Behind a cabinet's top front cover lies a compartment with electronics. This part is its front wall. x from the middle, y back from the lower covers' plane, z from the floor.

- Deck: top at z 551, under the wall and behind it. The wall's foot is spot-welded to it. Its upturned sides, in line with the wall's, start at y 80.
- Side panels: inner faces x ±218.8, M3 screws at y 67, z 572 and 668. Their folded front edges bear on the wall at y 58.2.
- Two control units, 68 mm wide and 30 high, slide in from the front at x ±148, from z 558 up. M4 thumbscrews hold each, 41 mm either side of its middle, at z 578.
- A display bracket rests on it at z 682, with M4 screws at x ±70, y 47. Its strut, 150 mm wide, pushes on the wall at z 590 with up to 43 N.
- Cover clips, 7 × 6 mm, pass through at x ±209.5, z 580 and 673.
- A display cable passes at x 0, z 636, in a grommet for a 16 mm hole.
- Room air must get in. Nothing may stand above z 683.
- Yearly need: 1,500.

One sheet of 1.2 mm galvanised DX51D, punched and folded, does all of this. The sides and the foot fold back, to meet the panels and the deck. The top folds forward to y 39, which makes a ledge for the display bracket.

All screws come from outside, from above or from the front, so the sheet has drawn collars: M3 in the side flanges, M4 for the thumbscrews and the bracket. No one has to hold a nut inside.

Each control unit gets a 70 × 34 mm window, 1 mm wider than the unit at each side. The clip windows are 8 × 7 mm.

Between the units, 28 × 8 square holes of 5 mm give 56 cm² for air. The display's strut meets this field and bears on the 1.5 mm bars between the holes. About 23 bars × 1.5 × 1.2 mm is 41 mm², so 43 N presses with only 1 MPa. Bending counts for more. With the wall taken as hinged at foot and ledge, 38 and 92 mm from the strut, the moment is 43 × 38 × 92 / 130 = 1,160 N·mm. The 23 bars have a section modulus of 23 × 1.5 × 1.2² / 6 = 8.3 mm³, so they see about 140 MPa. DX51D commonly yields above 200 MPa, and the welded foot and the bars beside the strut help, so the wall holds.

The model, in CadQuery:

```python
"""Header."""

import cadquery as cq

WIDTH = 440
SHEET = 1.2
FIRST_ROW = 91
ROW_PITCH = 92
ROWS = [FIRST_ROW + ROW_PITCH * i for i in range(5)]
DECK_Z = ROWS[-1] + ROW_PITCH
INSIDE = WIDTH / 2 - SHEET
HEADER_Y = 57
HEADER_TOP = 682
DECK_Y = 80
POST_X = 209.5
CLIP_SLOT = (8, 5)
CONTROL_W = 68
CONTROL_RAIL = 7
SMALL_GROMMET_D = 16
SIGNS = (-1, 1)

TO_HEADER = [(67, 572), (67, 668)]
TOP_CLIP_SEATS = [(s * POST_X, z) for z in (580, 673) for s in SIGNS]
CONTROLS = [(s * 148, DECK_Z + CONTROL_RAIL) for s in SIGNS]
CONTROL_SEATS = [(s * 41, 20) for s in SIGNS]
BROW_SEATS = [(s * 70, 47) for s in SIGNS]


def collars(body, plane, points, thread, way=-1, height=1):
    """Tapped collars, drawn out of the sheet's far side."""
    depth = way * (SHEET + height)
    outside = plane.pushPoints(points).circle((thread + SHEET) / 2).extrude(depth)
    bore = plane.pushPoints(points).circle(thread / 2).extrude(depth)
    return body.union(outside).cut(bore)


y = HEADER_Y + SHEET
back = DECK_Y - 2
low, high = DECK_Z + 3, HEADER_TOP - 3

# Front sheet with its two side flanges
sides = (
    cq.Workplane("XY", origin=(0, y, low))
    .box(2 * INSIDE, back - y, high - low, centered=(True, False, False))
    .edges("|Z").edges("<Y").fillet(2 * SHEET)
)
hollow = (
    cq.Workplane("XY", origin=(0, y + SHEET, low))
    .box(2 * (INSIDE - SHEET), back - y - SHEET, high - low, centered=(True, False, False))
    .edges("|Z").edges("<Y").fillet(SHEET)
)

# Brow at the top, foot on the deck
inner_bends = (
    cq.selectors.NearestToPointSelector((0, y, HEADER_TOP - SHEET))
    + cq.selectors.NearestToPointSelector((0, y + SHEET, DECK_Z + SHEET))
)
outer_bends = (
    cq.selectors.NearestToPointSelector((0, y + SHEET, HEADER_TOP))
    + cq.selectors.NearestToPointSelector((0, y, DECK_Z))
)
brow = (
    cq.Workplane("YZ")
    .polyline([
        (39, HEADER_TOP - SHEET),
        (y, HEADER_TOP - SHEET),
        (y, DECK_Z),
        (back, DECK_Z),
        (back, DECK_Z + SHEET),
        (y + SHEET, DECK_Z + SHEET),
        (y + SHEET, HEADER_TOP),
        (39, HEADER_TOP),
    ])
    .close()
    .extrude(196, both=True)
    .edges(inner_bends).fillet(SHEET)
    .edges(outer_bends).fillet(2 * SHEET)
)
header = sides.cut(hollow).union(brow)

# Tapped collars
front = cq.Workplane("XZ", origin=(0, y, 0))
for s in SIGNS:
    header = collars(header, cq.Workplane("YZ", origin=(s * INSIDE, 0, 0)), TO_HEADER, 3, way=-s)
header = collars(header, cq.Workplane("XY", origin=(0, 0, HEADER_TOP)), BROW_SEATS, 4)
control_screws = [(x + dx, z + dz) for x, z in CONTROLS for dx, dz in CONTROL_SEATS]
header = collars(header, front, control_screws, 4)

# Windows for the controls and clips, the vent grid and the grommet hole
header = (
    header
    .cut(front.pushPoints([(x, z + 16) for x, z in CONTROLS]).rect(CONTROL_W + 2, 34).extrude(-SHEET))
    .cut(front.pushPoints(TOP_CLIP_SEATS).rect(CLIP_SLOT[0], 7).extrude(-SHEET))
    .cut(cq.Workplane("XZ", origin=(0, y, 586)).rarray(6.5, 6.5, 28, 8).rect(5, 5).extrude(-SHEET))
    .cut(front.pushPoints([(0, 636)]).circle(SMALL_GROMMET_D / 2).extrude(-SHEET))
)

result = header
```
